In the rear hub of a servo motor, a 62 mm ball bearing, 16 mm wide, must slide lengthwise as the shaft grows, pushed by a wave washer 2.8 mm high at work. The hub belongs to a die-cast aluminium bracket that reaches 90 °C, and this part is the bearing's seat in it: 19.8 mm from the hub's mouth to its floor, at most 68 mm outside, and 65 mm over the 5 mm next to the floor, where the encoder's screw holes pass, with no more than 0.05 mm of play hot or cold. It carries 1,000 N radially, and 6,000 are needed a year.

Bored straight into aluminium, the seat would outgrow the bearing by about 62 × 10e-6 × 70 = 0.043 mm at 90 °C, which breaks the limit once the 0.015 mm it is given to slide is added. Steel grows with the bearing, so the seat is an S355 ring.

It is turned from tube, since little has to be removed. The bore is H6, 62.000 to 62.019 mm, a usual seat for a bearing that must slide, and is drawn at 62.015 mm. The outside is 68 mm, all but the 5 mm next to the floor, so the wall is 3 mm, and 1.5 mm in those 5. That is thin, but the hub backs it all round, and the thick part holds 13.8 of the bearing's 16 mm, where the load is only 1,000 / (62 × 13.8) = 1.2 MPa on the projected area.

The thick wall is there for the heat, in which the hub drags the ring outward. With 65 mm outside all along, the drag would be about 0.025 mm. The bearing may be 0.013 mm under size, so even a bore of exactly 62.015 mm would have 0.015 + 0.013 + 0.025 = 0.053 mm of play, 0.003 mm over the limit, before the bore's own tolerance. The hub is 76 mm outside and keeps 4 mm of wall; against 3 mm of steel it drags the ring outward by only about 0.016 mm, so the play there is at most 0.019 + 0.013 + 0.016 = 0.048 mm. The 5 mm next to the floor stay at 65 mm, since the encoder's three M3 holes come within 33.5 mm of the axis there and the tap would run into the steel. They open further when hot, but the bearing can move no more than the thick part lets it.

The outside is knurled and the bracket is cast round it, so the metal keys into the knurl and the ring can't turn or creep out. The bracket's designer is asked to step the ring's room in the hub to match: 68 mm wide over the 14.8 mm from the mouth, and 65 mm over the other 5. As it cools, the aluminium squeezes the ring, so the ring goes in with 0.5 mm a side left in its bore. It is bored to size afterwards, in one chucking with the spigot that centres the bracket in the motor's frame. The length of 19.8 mm holds the bearing, the washer and 1 mm of margin at the mouth, where a 0.5 mm bevel leads the bearing in.

The part in CadQuery (millimetres):

```python
"""Bearing sleeve. The rear bearing's seat, knurled outside to key it in the casting; the knurl is not drawn."""

import cadquery as cq

FLANGE_T = 18
SEAT_H = 1
FRAME_AT, FRAME_L = FLANGE_T + SEAT_H, 153.5
REAR_AT = FRAME_AT + FRAME_L
REAR_HUB_AT = 161
SLEEVE_D, SLEEVE_PLAY = 68, 0.015  # the bore is H6, 62.000 to 62.019
SLEEVE_NECK_D, SLEEVE_NECK_L = 65, 5  # next to the floor, clear of the encoder's screw holes
REAR_BEARING, REAR_BEARING_AT = (30, 62, 16), 162  # 6206
WAVE_H = 2.8
WAVE_AT = REAR_BEARING_AT + REAR_BEARING[2]

REAR_HUB_END = REAR_HUB_AT - REAR_AT
REAR_FLOOR = WAVE_AT + WAVE_H - REAR_AT
SLEEVE_R, SLEEVE_L = (REAR_BEARING[1] + SLEEVE_PLAY) / 2, REAR_FLOOR - REAR_HUB_END
SLEEVE_BORE = [(SLEEVE_R + 0.5, 0), (SLEEVE_R, 0.8), (SLEEVE_R, SLEEVE_L)]

# It is cast in with stock, and bored with the bracket's spigot in one chucking; here it comes at size
sleeve = (
    cq.Workplane("XZ")
    .polyline(
        [
            *SLEEVE_BORE,
            (SLEEVE_NECK_D / 2, SLEEVE_L),
            (SLEEVE_NECK_D / 2, SLEEVE_L - SLEEVE_NECK_L),
            (SLEEVE_D / 2, SLEEVE_L - SLEEVE_NECK_L),
            (SLEEVE_D / 2, 0),
        ]
    )
    .close()
    .revolve(360, (0, 0, 0), (0, 1, 0))
)

result = sleeve
```
